- Carries one end of a heavy film reel, and lets an operator turn it by hand.
- Datum: the inner face of the bearing housing, 0, positive away from the reel.
- Bearings: two flange units of 25 mm bore with set screws, their inner rings at -36 to -2 and 82 to 116.
- Chuck: 25 mm bore from -75 to -37, cross hole for an 8 mm spring pin at -63. The reel's journal rests in it around -95.
- Handwheel hub: 25 mm bore from 135 to 180, cross hole for an 8 mm pin at 143.
- Load: half of a 500 kg reel, turning at up to 56 rpm.
- Dusty hall.
- 40 a year.

Every neighbour has a 25 mm bore, so a plain shaft without steps serves all of them. I saw it from ground, hardened shafting, 251 mm long. The stock already has the bearings' fit, and nothing has to be turned.

Half the reel is 2.45 kN. It acts 76 mm from the middle of the first bearing, which makes 186 N m and 121 MPa in the shaft, reversing with each turn.

Two 8 mm cross holes take the pins. Only the one for the chuck lies where the reel bends the shaft, and it is just 32 mm from the load. There the moment is 78 N m, and the drilled section sees about 112 MPa before any notch effect. The shaft ends 1 mm short of the chuck bore's bottom and 3 mm inside the handwheel's hub. It is oiled, since plating would spoil the fit.

The part in FreeCAD (millimetres):

```python
"""Far spindle, drawn where it sits in the machine: the housing's inner face, the brief's 0, is at x = 850, +x points away from the reel, and the axis lies at y = 2110, z = 1690."""

import FreeCAD as App
import Part
from FreeCAD import Vector

REEL = (2110, 1690)
CHUCK_X = 735
FAR_HANDWHEEL_X = 985
BORE = 25
PIN = 8  # the cross pin of a hub
RIGHT = Vector(1, 0, 0)
BACK = Vector(0, 1, 0)


def pinned(x, d):
    """A cross pin through a hub, along the hub's Y."""
    return Part.makeCylinder(d / 2, 80, Vector(x, REEL[0] - 40, REEL[1]), BACK)


CHUCK_PIN = CHUCK_X + 52
HANDWHEEL_PIN = FAR_HANDWHEEL_X + 8
x = (CHUCK_X + 41, FAR_HANDWHEEL_X + 42)

spindle = Part.makeCylinder(BORE / 2, x[1] - x[0], Vector(x[0], *REEL), RIGHT)

result = spindle.cut([pinned(CHUCK_PIN, PIN), pinned(HANDWHEEL_PIN, PIN)])
Part.show(result)
```
